A micromotor turns a dental handpiece through this coupling piece, which must give way by 3 mm if motor and handpiece meet out of line, and spring back when they line up. From the motor's face, the driver's slot takes a tang 1.4 mm thick and 3 mm long that ends at 13 mm; the driven shaft is 2.97 mm across, begins at 21 mm and carries a cross pin, 1 mm thick and 4 mm long, at 24.8 mm. A coil spring 4.2 mm across, of 0.4 mm wire, pushes it toward the motor from a collar at 34 mm and needs 7.5 mm of length at rest. It carries 3 N cm at up to 40,000 rpm, in oil and steam; 4,000 are needed a year, by a shop that can't finish a hardened bore under 3 mm.

The tang rubs in the motor's driver and the slots rub on the pin, so the piece is stainless 420, turned, milled, hardened and passivated. Its 3 mm bore is just large enough to be ground after hardening, and runs on the 2.97 mm shaft.

The cross pin does three jobs in two opposite slots. They are 1.1 mm wide, so the 1 mm pin slides and carries the torque, and 4.0 mm long, so their round ends stop the dog at both ends of its 3 mm travel. With the load shared at about 1.8 mm radius, each slot sees 30 N mm / 3.6 mm = 8.3 N, little for a 0.6 mm wall.

The outside is 4.2 mm, which covers the pin's ends and gives the spring a full face to push on. The length of 13.5 mm follows from the tang's end at 13 mm and the spring's 7.5 mm. The bore is 9.5 mm deep and leaves 4 mm behind the shaft's end, so 1 mm stays free at full travel.

The part in FreeCAD (millimetres):

```python
"""Dog. z = 0 is the tang's end, 13 mm from the motor's face, and z points away from the motor."""

import FreeCAD as App
import Part
from FreeCAD import Vector

EDGE = 0.1
PIN_D = 1
PIN_Z = 24.8
DOG_Z, DOG_L, DOG_D = 13, 13.5, 4.2
DOG_BORE, DOG_BORE_L, DOG_TRAVEL = 3, 9.5, 3
DOG_SLOT_W = 1.1
DOG_SLOT_Z = PIN_Z - DOG_Z - (DOG_SLOT_W - PIN_D) / 2  # centre of the slots' front end
DOG_SLOT_L = DOG_TRAVEL - (DOG_SLOT_W - PIN_D)
TANG_W, TANG_L = 1.4, 3

r = DOG_SLOT_W / 2
front, back = DOG_SLOT_Z, DOG_SLOT_Z - DOG_SLOT_L
outline = Part.Wire([
    Part.LineSegment(Vector(-DOG_D, r, back), Vector(-DOG_D, r, front)).toShape(),
    Part.Arc(
        Vector(-DOG_D, r, front), Vector(-DOG_D, 0, front + r), Vector(-DOG_D, -r, front)
    ).toShape(),
    Part.LineSegment(Vector(-DOG_D, -r, front), Vector(-DOG_D, -r, back)).toShape(),
    Part.Arc(
        Vector(-DOG_D, -r, back), Vector(-DOG_D, 0, back - r), Vector(-DOG_D, r, back)
    ).toShape(),
])
slots = Part.Face(outline).extrude(Vector(2 * DOG_D, 0, 0))

tang_sides = [
    Part.makeBox(2 * DOG_D, DOG_D, TANG_L, Vector(-DOG_D, y, 0))
    for y in (-TANG_W / 2 - DOG_D, TANG_W / 2)
]

dog = Part.makeCylinder(DOG_D / 2, DOG_L)
dog = dog.makeChamfer(EDGE, [e for e in dog.Edges if isinstance(e.Curve, Part.Circle)])
dog = dog.cut(Part.makeCylinder(DOG_BORE / 2, DOG_BORE_L, Vector(0, 0, DOG_L - DOG_BORE_L)))
dog = dog.cut(slots)
for side in tang_sides:
    dog = dog.cut(side)

result = dog
Part.show(result)
```
